This plate carries the motor and gears of a small floor robot above its swivelling drive turret. Origin: swivel axis at floor level, y forward, mm.

- Below: a round well, bore 39 at its rim, z28; 2.6 screws at (25.5,0), (−25.3,−9), (−25.3,−35).
- Turret neck: 6.5 diameter at its thrust face, z20.2, narrowing by 0.6° a side up to z31.5. It turns freely and pushes up with as much as 50 N.
- Motor: can 20×15×25, shaft up at (0,−33), face z36.5, boss 6, M2 holes 12.3 apart along x, at most 2 deep.
- Gear pins 2×16, foot z29, at (0,−20) and (−8.69,−10.33); gear undersides z35.2 and z31.7.
- Output gear on the swivel axis, underside z32.2.
- Cover above: 35×59, corners 8, centre (−4,−16), wall 1.4, rim z29.6; screws (17.3,−35), (−25.3,9).
- Charging socket at (0,18.5): body 8 with a flat 3.6 from its axis, facing +x, flange 10 with underside z53.1.
- Dry, dusty rooms; 200,000 yearly.

One moulding should hold the motor, both gear pins and the turret's bearing, because the gear centres depend on all of them. ABS is stiff enough and moulds accurately. The plate is 1.6 mm thick and parted on its upper face.

The turret's neck runs in a long sleeve with 0.1 mm of play a side, and the sleeve's foot is the thrust face. Six ribs, 1.2 mm thick, carry the 50 N push from the sleeve out to the ring at the well's rim. The push tends to lift the plate off the rim, and the two mounting screws nearest the neck hold it down. The neck lies 4 mm in front of the line between them, so the plate's rear, with the third screw, is pressed onto its seat. A ring under the plate centres it in the well with about 0.1 mm of play.

The motor enters a hood from below and hangs from its 1.4 mm roof. M2 x 3 screws then reach 1.6 mm into the can, inside its limit of 2. Bosses with 2.03 mm bores hold the pins and carry the gears at their two heights. A low inner ring locates the cover. Two ribbed prongs support the socket's flange and leave a way out for its wires.

The part in CadQuery (millimetres):

```python
"""Gearbox plate."""

from math import acos, copysign, cos, radians, sin, sqrt, tan
import cadquery as cq

WALL, THIN, DRAFT, LEAD_IN = 1.6, 1.2, 1, 0.3
CAP_Y = 93.5
PORT_Z = 56.5
JACK_D = 8
JACK_FLANGE_D = 10
JACK_FLANGE_H = 1.5
JACK_Z = PORT_Z - WALL - 0.3 - JACK_FLANGE_H
BOSS_R, PILOT_R, CLEAR_R, EAR_R = 2.8, 1.05, 1.45, 3.8  # for tapping screws of 2.6
TURRET_Y = 75
TURRET_WELL_R = 19.5
SNUG_D = 2.03
MODULE = 0.5
PINION_TEETH = 12
WHEEL_TEETH = 40
OUTPUT_TEETH = 42
STAGE = MODULE * (PINION_TEETH + WHEEL_TEETH) / 2
LAST_STAGE = MODULE * (PINION_TEETH + OUTPUT_TEETH) / 2
FIRST_GEAR = (0, -20)
DRIVE_MOTOR = (0, FIRST_GEAR[1] - STAGE)
SWING = acos((FIRST_GEAR[1] ** 2 + LAST_STAGE**2 - STAGE**2) / (-2 * FIRST_GEAR[1] * LAST_STAGE))
SECOND_GEAR = (-LAST_STAGE * sin(SWING), -LAST_STAGE * cos(SWING))
CASE_W, CASE_L, CASE_AT, CASE_WALL = 35, 59, (-4, -16), 1.4
PLATE_Z = 28
CASE_Z = PLATE_Z + WALL
CASE_SCREWS = [(17.3, -35), (-25.3, 9)]
MOUNT_SCREWS = [(25.5, 0), (-25.3, -9), (-25.3, -35)]
HUB_R = 2.3
OUTPUT_Z = 32.2
SECOND_Z = 31.7
FIRST_Z = 35.2
SLEEVE_TOP = OUTPUT_Z - 0.3
GEAR_PIN_Z = 29
DRIVE_MOTOR_Z = 36.5
DRIVE_MOTOR_PITCH = 12.3
PLATE_RIBS = 6
THRUST_Z = 20.2
NECK_D = 6.5


def pad(width, length, corner=0, at=(0, 0)):
    """A rectangle, with round corners if a radius is given."""
    plan = cq.Workplane("XY", origin=(at[0], at[1], 0))
    if corner:
        return plan.placeSketch(cq.Sketch().rect(width, length).vertices().fillet(corner))
    return plan.rect(width, length)


def prism(plan, z0, z1, draft=DRAFT):
    """Extrudes the plan from z0 to z1, narrowing toward z1."""
    solid = plan.extrude(abs(z1 - z0), taper=draft)
    return (solid if z1 > z0 else solid.mirror("XY")).translate((0, 0, z0))


def turned(*corners):
    """Revolves a profile of (radius, z) corners about the z axis."""
    return cq.Workplane("XZ").polyline(corners).close().revolve(360, (0, 0), (0, 1))


def post(radius, z0, z1, draft=DRAFT):
    """A round boss or hole from z0 to z1, narrowing toward z1."""
    return turned((0, z0), (radius, z0), (radius - abs(z1 - z0) * tan(radians(draft)), z1), (0, z1))


def bore(diameter, z0, z1, lead=LEAD_IN):
    """A straight hole from z0 to z1, with a lead-in at z0."""
    r = diameter / 2
    return turned((0, z0), (r + lead, z0), (r, z0 + (lead if z1 > z0 else -lead)), (r, z1), (0, z1))


def pilot(z0, z1):
    """The cored pilot of a tapping screw, which enters at z0."""
    way = 1 if z1 > z0 else -1
    return turned((0, z0), (PILOT_R + 0.35, z0), (PILOT_R, z0 + 0.5 * way), (PILOT_R - 0.11, z1), (0, z1))


DRIVE_MOTOR_SCREWS = [(DRIVE_MOTOR[0] + s * DRIVE_MOTOR_PITCH / 2, DRIVE_MOTOR[1]) for s in (1, -1)]


def case_plan(grow=0.0):
    return pad(CASE_W + 2 * grow, CASE_L + 2 * grow, 8 + grow, CASE_AT)


def flatted(radius, width, at=(0, 0)):
    """A circle with two flats, which face y."""
    y = width / 2
    x = sqrt(radius**2 - y**2)
    return (
        cq.Workplane("XY", origin=(at[0], at[1], 0))
        .moveTo(-x, -y)
        .lineTo(x, -y)
        .threePointArc((radius, 0), (x, y))
        .lineTo(-x, y)
        .threePointArc((-radius, 0), (-x, -y))
        .close()
    )


def ears(screws):
    """A lug round each screw, which runs inward along x."""
    return (
        cq.Workplane("XY")
        .pushPoints([(x - copysign(2.5, x), y) for x, y in screws])
        .slot2D(5 + 2 * EAR_R, 2 * EAR_R)
    )


def neck_radius(z):
    return NECK_D / 2 - (z - THRUST_Z) * tan(radians(0.6))


def jack_plan(grow=0.0):
    r = JACK_D / 2 + grow
    y = 0.4 - grow - JACK_D / 2
    x = sqrt(r**2 - y**2)
    return cq.Workplane("XY").moveTo(-x, y).lineTo(x, y).threePointArc((0, r), (-x, y)).close()


def jack_stand():
    """Two ribbed prongs on which the charging socket's flange rests; one keys its flat, and the lead leaves between them."""
    return (
        post(JACK_FLANGE_D / 2 + 0.9, CASE_Z, JACK_Z, draft=0.6)
        .union(prism(pad(1.5, JACK_FLANGE_D + 7), CASE_Z, JACK_Z - 3, draft=0.6))
        .cut(prism(jack_plan(0.2), JACK_Z, CASE_Z, draft=0.6))
        .cut(prism(pad(2 * JACK_FLANGE_D, 7.2), JACK_Z, CASE_Z, draft=0.6))
    )


def make_gearbox_plate():
    plate = (
        prism(case_plan(), PLATE_Z, CASE_Z, draft=0)
        .union(prism(cq.Workplane("XY").circle(TURRET_WELL_R + WALL), PLATE_Z, CASE_Z, draft=0))
        .union(prism(ears(CASE_SCREWS + MOUNT_SCREWS), PLATE_Z, CASE_Z, draft=0))
        .union(prism(pad(JACK_FLANGE_D + 10, JACK_FLANGE_D + 1, 3, (0, CAP_Y - TURRET_Y)), PLATE_Z, CASE_Z, draft=0))
    )
    plate = plate.union(jack_stand().rotate((0, 0, 0), (0, 0, 1), 90).translate((0, CAP_Y - TURRET_Y, 0)))

    # a pilot for the turret well below, and one for the cover above
    r = TURRET_WELL_R - 0.12
    plate = plate.union(
        turned((r, PLATE_Z), (r - 0.03, PLATE_Z - 1.6), (r - 0.4, PLATE_Z - 2), (r - 1.15, PLATE_Z - 2), (r - THIN, PLATE_Z))
    )
    plate = plate.union(
        prism(case_plan(-CASE_WALL - 0.1), CASE_Z, CASE_Z + THIN, draft=5)
        .cut(prism(case_plan(-CASE_WALL - 1.2), CASE_Z, CASE_Z + THIN, draft=0))
    )

    # hood for the motor: size 130, 20 x 15, with a 6 mm boss and M2 holes 12.3 apart
    plate = (
        plate.union(prism(flatted(11.7, 18.2, DRIVE_MOTOR), CASE_Z, DRIVE_MOTOR_Z + CASE_WALL))
        .cut(prism(flatted(10.4, 15.8, DRIVE_MOTOR), PLATE_Z, DRIVE_MOTOR_Z))
        .cut(bore(6.1, DRIVE_MOTOR_Z, DRIVE_MOTOR_Z + CASE_WALL).translate((*DRIVE_MOTOR, 0)))
    )
    for at in DRIVE_MOTOR_SCREWS:
        plate = plate.cut(post(1.2, DRIVE_MOTOR_Z, DRIVE_MOTOR_Z + CASE_WALL).translate((*at, 0)))

    # sleeve for the turret's neck; its foot is the thrust face
    plate = plate.union(post(NECK_D / 2 + 1.8, PLATE_Z, THRUST_Z))
    # ribs carry the turret's push from the sleeve to the ring under the plate
    rib_plan = cq.Workplane("XY").polarArray(r / 2 + 1, 0, 360, PLATE_RIBS).rect(r - 3.5, THIN)
    ribs = prism(rib_plan, PLATE_Z, THRUST_Z + 2, draft=0.6).intersect(
        turned((0, PLATE_Z), (r, PLATE_Z), (r, PLATE_Z - 1.5), (NECK_D / 2 + 1, THRUST_Z + 2), (0, THRUST_Z + 2))
    )
    plate = (
        plate.union(ribs)
        .union(post(NECK_D / 2 + WALL, CASE_Z, SLEEVE_TOP))
        .cut(
            turned(
                (0, THRUST_Z),
                (NECK_D / 2 + 0.5, THRUST_Z),
                *[(neck_radius(z) + 0.1, z) for z in (THRUST_Z + 0.4, SLEEVE_TOP)],
                (0, SLEEVE_TOP),
            )
        )
    )

    for at, z in ((FIRST_GEAR, FIRST_Z), (SECOND_GEAR, SECOND_Z)):
        plate = plate.union(post(HUB_R, CASE_Z, z - 0.05).translate((*at, 0)))
        plate = plate.cut(bore(SNUG_D, z - 0.05, GEAR_PIN_Z).translate((*at, 0)))
    for at in CASE_SCREWS:
        plate = plate.union(post(BOSS_R, PLATE_Z, CASE_Z - 8.5).translate((*at, 0)))
        plate = plate.cut(pilot(CASE_Z, CASE_Z - 7.3).translate((*at, 0)))
    for at in MOUNT_SCREWS:
        plate = plate.cut(post(CLEAR_R, PLATE_Z, CASE_Z).translate((*at, 0)))
    return plate


result = make_gearbox_plate()
```
